In a toy car built by pupils, a plywood deck lies across two plywood rails. This piece joins the deck to one rail. Datum: the middle of the rail's top face at the deck's first edge, x along the rail.

- Overlap of the two faces: x = 0 to 47.5, 10 mm wide.
- The faces must end up 1 mm apart and parallel. Sawn plywood is not perfectly flat.
- Wheels turn close outside the rail, so nothing may stick out sideways.
- Worst load, from a push on a mast fixed to the deck: 6.6 N straight up or down, or 0.16 N·m tipping the joint along x. It lasts a second or two.
- The joint must hold at once, without clamps or waiting.
- Dry use, indoors and in the sun.
- Needed: 100,000 a year.

Glue would need clamping, and would bridge uneven plywood badly. Double-sided foam tape grips at once, follows the surface and keeps the 1 mm gap by its own thickness.

The strip is 8 mm wide and 40 mm long. In the overlap it leaves 3.5 to 4 mm at each end, so a pupil can lay it a little off without it showing past the deck. Sideways it leaves 1 mm on each side. A strip of the rail's full width, laid 0.5 mm off, would stick out 0.5 mm from the rail, toward the wheels.

A straight lift of 6.6 N over 320 mm² is 0.021 MPa. Tipping along the rail is worse, because it peels the ends: 160 N·mm over 8 × 40² / 6 = 2,130 mm³ gives 0.075 MPa. Length counts squared there, so the strip uses most of the overlap. Grip on bare plywood still has to be tested.

It is die-cut as a plain rectangle with 0.5 mm corner radii.

The model, in CadQuery:

```python
"""Long tape. The middle of its underside is the origin, at x = 24 in the brief; its length runs along y here, along x there."""

import cadquery as cq

TAPE_T, TAPE_W, TAPE_R = 1, 8, 0.5  # the rail is 10 wide, which leaves 1 on each side
LONG_TAPE_L = 40

result = (
    cq.Workplane("XY")
    .box(TAPE_W, LONG_TAPE_L, TAPE_T, centered=(True, True, False))
    .edges("|Z")
    .fillet(TAPE_R)
)
```
